The start button of a household robot sits in the middle of its top panel and works a small tactile switch, which needs 1.6 N and moves 0.25 mm. Take the top of the switch's 3.5 mm plunger as zero. The panel has a hole of 20.6 mm, its underside at +1.1 mm and its top at +3.6 mm; from +2.8 mm the hole flares to 24 mm. A rib 1.4 mm wide hangs under the panel, behind the hole, from radius 10.7 to 13 mm, down to -1.1 mm, and may serve to stop rotation. The switch's board lies at -4.3 mm. The panel round the hole is the highest part of the robot, which weighs 1.5 kg. The button must show a power sign with its bar toward the robot's front, must not fall out when the robot is turned over, and must never hold the switch down. 50,000 are needed a year.

I make it a hollow cap in ABS, moulded and painted silver. It is 20 mm across, so it has 0.3 mm all round in the hole, and its top stands at +3.3 mm, 0.3 mm below the panel's, where a fingertip, narrower than the cap, still presses it. A top 0.3 mm proud of the panel would be too high: laid on its back on a table, the robot would rest on the button, and its weight, up to 15 N, would hold the 1.6 N switch down through its whole 0.25 mm. With the lower top the panel bears the weight. Upside down, the loose button slides out 0.5 mm, to +3.8 mm, but the table pushes it back only to the panel's +3.6 mm, and there its post is still 0.3 mm clear of the plunger.

A post of 3.4 mm in the middle rests on the plunger, so a press anywhere near the centre reaches the switch. The top is 1.8 mm thick and the rim about 1.3 mm.

A collar of 23 mm, 1 mm thick, keeps the button in. It goes in from below and stops under the panel. At rest about 0.5 mm stays free above the collar, so tolerances can't press the button onto its switch. A notch of 1.8 mm in the collar takes the panel's rib and keeps the sign straight. The sign is sunk 0.25 mm into the top and needs no print.

The part in CadQuery (millimetres):

```python
"""Button. Heights count from the floor under the robot: the top of the switch's plunger, the brief's zero, is at 61.1. The robot's front is -x."""

import cadquery as cq

HEIGHT = 64.4  # the button's top, 0.3 below the panel's, so that a robot on its back doesn't rest on the button
BUTTON_D = 20
BUTTON_LIFT = 0.4  # the collar's underside lies this far below the post's foot; it leaves 0.5 of play over the collar, so that no tolerance holds the switch down
KEY_BOARD_Z, KEY_BOARD_T = 55.6, 1.2
TACT_H = 4.3

r, foot = BUTTON_D / 2, KEY_BOARD_Z + KEY_BOARD_T + TACT_H
low = foot - BUTTON_LIFT

hollow = [(1.7, foot), (1.8, HEIGHT - 1.8), (r - 1.4, HEIGHT - 1.8), (r - 1.3, low)]
collar = [(r + 1.5, low), (r + 1.5, low + 1), (r, low + 1)]
button = (
    cq.Workplane("XZ")
    .polyline([(0, foot), *hollow, *collar, (r - 0.05, HEIGHT), (0, HEIGHT)])
    .close()
    .revolve(360, (0, 0, 0), (0, 1, 0))
    .faces(">Z")
    .edges()
    .fillet(0.6)
)
notch = cq.Workplane("XY", origin=(r + 0.4, 0, low)).box(1.6, 1.8, 1, centered=(False, True, False))

# moulded power symbol
top = cq.Plane.XY(origin=(0, 0, HEIGHT))
gap = cq.Workplane(top).center(-2.5, 0).rect(5, 3.2).extrude(-0.25)
bar = cq.Workplane(top).center(-2.75, 0).rect(4.5, 1).extrude(-0.25)
symbol = cq.Workplane(top).circle(4).circle(3).extrude(-0.25).cut(gap).union(bar)

result = button.cut(notch).cut(symbol)
```
